The fork carries the tool joint of a palletizing robot and swings about the wrist barrel (102 mm across, 106 long). Zero is where the bend axis x meets the tool axis z.

- At x +78: the bend reducer, pilot 130, 16 M6 on 151.
- On the x axis at −62 to −72: a bearing, 85 outside.
- Drive gears, 93 across the tips, at x −80 to −92; one on the x axis, one 90 mm below.
- The lower gear's bearing sleeve: spigot 44, seat at x −53, flange 65 across reaching out to −72, four M4 on 55.
- At z −146: the tool reducer, pilot 100, 16 M5 on 138. Its bevel gears mesh on the z axis, 90 mm below zero.

It carries 50 kg and a peak bending torque of 920 N m. The gears run in grease; dust and splashes outside. 300 a year.

Two cheeks, a gear chamber and a bevel room in one stiff piece call for a casting. Ductile iron takes the many small threads and the shock of an emergency stop, and at 300 a year sand moulds with two cores are reasonable. Without draft on the cheeks' cast faces that run along y, the pattern would tear the sand. So they taper by 1.5 degrees from a parting at y 0, with the metal taken off, not added: the barrel keeps its gap, and the disc's edge, 86 mm out, is 2.3 mm thinner. Only on the cheeks' two milled faces does the draft come on top, so that 3 mm of stock is left at their edges.

The cheeks stand 2.5 mm clear of the barrel at the parting, and more on both sides of it. The disc-shaped one ends at x +78 and is bored 130 for the reducer. The other runs out to −98. Two overlapping pockets of 97 mm, 24 deep, give the gears 2 mm round their tips, and a flat rim with six M4 threads takes a cover.

The bearing seat is bored from the same side as the pockets and the lower sleeve's seat, so the 90 mm between the gear axes comes from one set-up. An 80 mm shoulder stops the bearing.

Below, a round housing widens to a 150 mm flange for the tool reducer. Its cored room holds the bevel gears, with a grease hole in front and one behind. Pilot bores that an O-ring enters open with a lead-in of 20 degrees a side.

CAD program (CadQuery, mm):

```python
"""Wrist fork. J5 is the bend joint, J6 the tool joint; the lower cross shaft carries the lower drive gear."""

import math
import cadquery as cq

STOCK = 3  # on the casting's machined faces
DRAFT = 1.5  # of the sand casting, whose parting lies at y 0
LEAD = 0.5  # lead-in chamfer of turned edges and bores
RING_LEAD, RING_SLOPE = 3, 20  # of bores that an O-ring enters: depth, degrees
TIGHT = 0.005
PITCH = {4: 0.7, 5: 0.8, 6: 1}  # ISO 261


def polar(radius, angle, centre=(0, 0)):
    return (centre[0] + radius * math.cos(math.radians(angle)), centre[1] + radius * math.sin(math.radians(angle)))


def circle_of(radius, count, start=0, centre=(0, 0)):
    return [polar(radius, start + 360 * k / count, centre) for k in range(count)]


def outline(face, corners):
    """A wire bounded, anticlockwise, by corners (u, v) and by arcs (centre u, centre v, radius; negative if hollow) with their tangents."""
    rounds = [(c[:2], c[2] if len(c) > 2 else 0) for c in corners]
    normals = []  # directions, in degrees
    for (a, r), (b, s) in zip(rounds, rounds[1:] + rounds[:1]):
        along = math.atan2(b[1] - a[1], b[0] - a[0])
        normals.append(math.degrees(along - math.acos((r - s) / math.dist(a, b))))
    for k, (a, r) in enumerate(rounds):
        before, after = normals[k - 1], normals[k]
        start = polar(r, before, a)
        face = face.lineTo(*start) if k else face.moveTo(*start)
        if r:
            turn = (after - before) % 360 - (360 if r < 0 else 0)
            face = face.threePointArc(polar(r, before + turn / 2, a), polar(r, after, a))
    return face.close()


def drafted(profile, reach):
    """An outline drawn both ways from the parting plane, with the foundry's draft taken off."""
    half = outline(cq.Workplane("XZ"), profile).extrude(reach, taper=DRAFT)
    return half.union(half.mirror("XZ"))


def cheek(corners, profile):
    """A cheek from its outline, seen along x, and its profile, seen along y, the way the pattern is drawn."""
    return outline(cq.Workplane("YZ"), corners).extrude(120, both=True).intersect(drafted(profile, 100))


def turned(part, face, spots, profile):
    """Cut a round hole at each spot of a face, from its half section (radius, height over the face)."""
    tool = cq.Workplane("XZ").polyline(profile).close().revolve().val()
    return part.copyWorkplane(face).pushPoints(spots).cutEach(lambda loc: tool.moved(loc), True)


def drilled(part, face, spots, d, depth):
    return part.copyWorkplane(face).pushPoints(spots).hole(d, depth)


def tapped(part, face, spots, thread, depth, pitch=0):
    """A blind thread has three pitches of tap drill below it."""
    pitch = pitch or PITCH[thread]
    r, end = thread / 2, depth + 3 * pitch
    core = r - pitch / 2
    return turned(part, face, spots, [(0, -end), (core, -end), (core, -depth), (r, -depth), (r, 0), (0, 0)])


def bored(part, face, centre, d, depth, ring=False):
    """A seat or pilot bore, with a lead-in: a long one where an O-ring enters."""
    r = d / 2
    lead, widen = (RING_LEAD, RING_LEAD * math.tan(math.radians(RING_SLOPE))) if ring else (LEAD, LEAD)
    return turned(part, face, [centre], [(0, -depth), (r, -depth), (r, -lead), (r + widen, 0), (0, 0)])


BARREL_HALF = 53
SLEEVE_R = 22
SLEEVE_FLANGE_R = 32.5
SLEEVE_OUT = 72
CHEEK_IN, DISC_FACE, DISC_R, GEAR_FACE, GEAR_FLOOR = BARREL_HALF + 2.5, 78, 86, -98, -74
FORK_LOW, FORK_FLANGE_TOP, FORK_FLANGE_R, J6_HOUSING_R, J6_HOUSING_TOP = -146, -134, 75, 59, -86
LAY_DROP = 90  # J5 to the lower cross shaft
AT_LAY = (-LAY_DROP, 0)  # z, y
SLEEVE_BOLTS = circle_of(27.5, 4, 45, AT_LAY)
J5_PILOT_R = 65
J5_CASE_BOLTS = circle_of(75.5, 16, 11.25)
J6_PILOT_R, J6_CASE_BOLTS = 50, circle_of(69, 16, 11.25)
GEAR_CHEEK = [(-32, FORK_LOW + 5.35, 4), (0, FORK_LOW + 0.5), (32, FORK_LOW + 5.35, 4), (50, -118, 6), (50, 30, 6), (28, 51.25, 6), (0, 58), (-28, 51.25, 6),
              (-50, 30, 6), (-50, -118, 6)]  # top and underside have their draft from y 0
DISC_CHEEK = [(-46, FORK_FLANGE_TOP - 4), (46, FORK_FLANGE_TOP - 4), (112, -100, -62), (0, 0, DISC_R), (-112, -100, -62)]
GEAR_COVER_SCREWS = [(z, y) for z in (37, -LAY_DROP / 2, -LAY_DROP - 37) for y in (-41, 41)]
GEAR_POCKET_R = 48.5
FORK_SEAT_D, FORK_SHOULDER_D = 85 - 2 * TIGHT, 80  # for a 6813
FORK_ROOM = [(0, FORK_LOW - 10), (44, FORK_LOW - 10), (44, -126), (26, -120), (20, -101, 5), (0, -94)]

# On the milled faces, 2.3 and 1.5 more than the stock make up for the draft at the cheeks' edges
disc_cheek = cheek(DISC_CHEEK, [(20, -137), (63, -137), (DISC_FACE + STOCK + 2.3, -80), (DISC_FACE + STOCK + 2.3, 100), (CHEEK_IN, 100),
                                (CHEEK_IN - 16, -74, -16), (20, -96)])
gear_out = GEAR_FACE - STOCK - 1.5
gear_cheek = cheek(GEAR_CHEEK, [(gear_out, -160), (-CHEEK_IN, -160), (-CHEEK_IN, 70), (gear_out, 70)])
housing = outline(
    cq.Workplane("XZ"),
    [(0, FORK_LOW - STOCK), (FORK_FLANGE_R, FORK_LOW - STOCK), (FORK_FLANGE_R - 2, FORK_FLANGE_TOP - 1, 2), (J6_HOUSING_R + 4, FORK_FLANGE_TOP + 5.5, -4),
     (J6_HOUSING_R - 6, J6_HOUSING_TOP - 7, 6), (0, J6_HOUSING_TOP + 1)],
).revolve(360, (0, 0, 0), (0, 1, 0))
boss = outline(
    cq.Workplane(cq.Plane((0, 0, -LAY_DROP), (0, -1, 0), (0, 0, -1))),
    [(0, -34), (23, -23, 10), (33, 36), (37, 47), (37, 70), (0, 70)],
).revolve(360, (0, 0, 0), (0, 1, 0))  # the lower cross shaft's boss

fork = disc_cheek.union(gear_cheek).union(housing).union(boss)
fork = fork.cut(outline(cq.Workplane("XZ"), FORK_ROOM).revolve(360, (0, 0, 0), (0, 1, 0)))
fork = fork.intersect(
    cq.Workplane("XY", origin=(GEAR_FACE, -100, FORK_LOW)).box(DISC_FACE - GEAR_FACE, 200, 100 - FORK_LOW, centered=False)
)

# J5 disc side, coordinates y, z
disc_face = cq.Workplane("YZ", origin=(DISC_FACE, 0, 0))
fork = bored(fork, disc_face, (0, 0), 2 * J5_PILOT_R, DISC_FACE - CHEEK_IN + 1.5, ring=True)
fork = tapped(fork, disc_face, J5_CASE_BOLTS, 6, 12)

# Gear side, coordinates z, y
gear_face = cq.Workplane("ZY", origin=(GEAR_FACE, 0, 0))
gear_floor = cq.Workplane("ZY", origin=(GEAR_FLOOR, 0, 0))
shoulder = cq.Workplane("ZY", origin=(10 - SLEEVE_OUT, 0, 0))
sleeve_seat = cq.Workplane("ZY", origin=(-BARREL_HALF, 0, 0))
fork = drilled(fork, gear_face, [(0, 0)], 2 * GEAR_POCKET_R, GEAR_FLOOR - GEAR_FACE)
fork = drilled(fork, gear_face, [AT_LAY], 2 * GEAR_POCKET_R, GEAR_FLOOR - GEAR_FACE)
fork = bored(fork, gear_floor, (0, 0), FORK_SEAT_D, 10 - SLEEVE_OUT - GEAR_FLOOR)
fork = drilled(fork, shoulder, [(0, 0)], FORK_SHOULDER_D, 1.5 - CHEEK_IN - (10 - SLEEVE_OUT))
fork = drilled(fork, gear_floor, [AT_LAY], 2 * SLEEVE_FLANGE_R + 0.6, -BARREL_HALF - GEAR_FLOOR)
fork = bored(fork, sleeve_seat, AT_LAY, 2 * SLEEVE_R, BARREL_HALF - 8)
fork = tapped(fork, sleeve_seat, SLEEVE_BOLTS, 4, 13)
fork = tapped(fork, gear_face, GEAR_COVER_SCREWS, 4, 10)

# J6 underside
underside = cq.Workplane("YX", origin=(0, 0, FORK_LOW))
fork = bored(fork, underside, (0, 0), 2 * J6_PILOT_R, 11, ring=True)
fork = tapped(fork, underside, J6_CASE_BOLTS, 5, 8)

# J6 plugs: grease comes out in front; it goes in behind
for plane, way, seat, spot in [("XZ", -1, 49, (14, -102)), ("ZX", 1, 54, (-114, 12))]:
    outside = cq.Workplane(plane, origin=(0, way * (J6_HOUSING_R + 1), 0))
    plug_seat = cq.Workplane(plane, origin=(0, way * seat, 0))
    fork = drilled(fork, outside, [spot], 18, J6_HOUSING_R + 1 - seat)
    fork = tapped(fork, plug_seat, [spot], 10, 10, pitch=1)
    fork = drilled(fork, plug_seat, [spot], 6, 40)

# One of two marks that line up across a joint at its zero
fork = turned(fork, cq.Workplane("XZ", origin=(0, -56, 0)), [(-CHEEK_IN - 6, 0)], [(0, -1.9), (1.5, -1), (1.5, 0), (0, 0)])

result = fork
```
